A bench robot's beam stands on two uprights bolted to its base. This is the right one; 1,200 are needed a year, for dry indoor use.

Datum: x = 0 on the inner face, positive outward; y = 0 at the front edge; z = 0 at the foot. Millimetres.

- Base wall, on x = 0: M8 threads at y 20 and 108, z 30 and 116; 5 mm dowels at y 20 and 108, z 72.
- Beam end, on x = 0, covering y 1 to 120 and z 423 to 525: M8 threads at y 40 and 108, z 434 and 514; dowels at y 23, z 444 and 504.
- A block on the front face: M4 screws at x 14, z 468 and 480.
- A lid at z 524: M3 screws at (x, y) 3.5, 4; 3.5, 116; and 23, 60.
- A key must pass from outside to a belt screw at y 14, z 474.
- Load: 600 N sideways at z 474, if the head hits its stop.

All the joints lie on a constant outline, and 1,200 lengths of 524 mm a year pay for a die, so the column is extruded in 6063-T6 and then drilled.

The section is 27 x 120 mm, hollow, with a 6 mm inner wall for the bolts and dowels and a 4 mm outer wall. Above the upper base bolts, 600 N x 358 mm makes 215 N m. Through the bolt holes that is roughly 30 MPa, low for this alloy.

The M8 heads bear on the inner wall, so each bolt goes in through a 14 mm hole in the outer one. Dowel holes are 5.05 mm, which lets the column slide on. The front wall is 4.5 mm thick and takes the M4 threads.

A web in the middle widens to 10 mm near the outer wall, because one lid screw is tapped there. A 4.5 mm hole straight through lets the key reach the belt screw.

CAD program (CadQuery, mm):

```python
"""Right column, drawn in the robot's coordinates: the brief's datum lies at x 344, y 412, z 20, and the axes point the same way."""

import cadquery as cq


def both(half, about=0):
    return about - half, about + half


def grid(us, vs):
    """Every point with these coordinates."""
    return [(u, v) for u in us for v in vs]


PITCH = {3: 0.5, 4: 0.7, 5: 0.8, 6: 1, 8: 1.25}
CLEAR = {3: 3.4, 4: 4.5, 5: 5.5, 6: 6.6, 8: 9}
PIN_SLIP = 5.05
LEAD_IN = 0.5
HALF = 344
FOOT_H = 20
TO_WEB = 13
BEAM_Z = 494
WEB_Y = 439
PORT_Y, PORT_Z, BEAM_PIN_Y, BEAM_PIN_Z = (452, 520), both(40, BEAM_Z), 435, both(30, BEAM_Z)
COLUMN_X = (HALF, 371)
COLUMN_Y = (412, 532)
COLUMN_Z = (FOOT_H, 544)
COLUMN_WALL = 6
COLUMN_BOLT_Y, COLUMN_BOLT_Z, COLUMN_PIN_Z = (432, 520), (50, 136), 92
COLUMN_CAP_SCREWS = [(347.5, 416), (347.5, 528), (367, 472)]
BLOCK_SCREW_X = 358
BLOCK_SCREW_Z = both(6)

(x0, x1), (y0, y1), (z0, z1) = COLUMN_X, COLUMN_Y, COLUMN_Z
wall, middle, height = x0 + COLUMN_WALL, sum(COLUMN_Y) / 2, z1 - z0

# Points on the inner face are (z, y), on the outer face (y, z)
inner = cq.Workplane("ZY", origin=(x0, 0, 0))
outer = cq.Workplane("YZ", origin=(x1, 0, 0))
front = cq.Workplane("XZ", origin=(0, y0, 0))
top = cq.Workplane("XY", origin=(0, 0, z1))

COLUMN_BOLTS = grid(COLUMN_BOLT_Y, COLUMN_BOLT_Z) + grid(PORT_Y, PORT_Z)
COLUMN_PINS = grid(COLUMN_BOLT_Y, [COLUMN_PIN_Z]) + grid([BEAM_PIN_Y], BEAM_PIN_Z)

chambers = (
    cq.Workplane("XY", origin=(0, 0, z0))
    .polyline([(wall, y0 + 4.5), (x1 - 9, y0 + 4.5), (x1 - 9, y0 + 8), (x1 - 4, y0 + 8), (x1 - 4, middle - 5), (x1 - 9, middle - 5),
               (x1 - 12, middle - 2), (wall, middle - 2)])
    .close()
    .extrude(height)
    .edges("|Z")
    .fillet(1)
    .mirror("XZ", (0, middle, 0), union=True)
)

flutes = (
    cq.Workplane("XY", origin=((x0 + x1) / 2, middle, z0))
    .rarray(x1 - x0, 60, 2, 2)
    .rect(1.6, 2.5)
    .extrude(height)
)

column = (
    cq.Workplane("XY", origin=(x0, y0, z0))
    .box(x1 - x0, y1 - y0, height, centered=False)
    .edges("|Z and >X")
    .fillet(1.5)
    .cut(chambers)
    .cut(flutes)
)

result = (
    column
    .copyWorkplane(inner)
    .pushPoints([(z, y) for y, z in COLUMN_BOLTS])
    .hole(CLEAR[8], COLUMN_WALL)
    .copyWorkplane(outer)
    .pushPoints(COLUMN_BOLTS)
    .hole(14, 10)  # the bolts go in through the outer wall
    # Fitting bores with a lead-in
    .copyWorkplane(inner)
    .pushPoints([(z, y) for y, z in COLUMN_PINS])
    .cskHole(PIN_SLIP, PIN_SLIP + 2 * LEAD_IN, 90, COLUMN_WALL)
    .copyWorkplane(front)
    .pushPoints([(BLOCK_SCREW_X, BEAM_Z + z) for z in BLOCK_SCREW_Z])
    .hole(4, 4.5)
    # Blind threads, drilled three pitches deeper
    .copyWorkplane(top)
    .pushPoints(COLUMN_CAP_SCREWS)
    .cboreHole(3 - PITCH[3], 3, 7.5, 7.5 + 3 * PITCH[3])
    .copyWorkplane(outer)
    .pushPoints([(WEB_Y - TO_WEB, BEAM_Z)])
    .hole(CLEAR[4], x1 - HALF)  # a key's way to the belt's jack screw
)
```
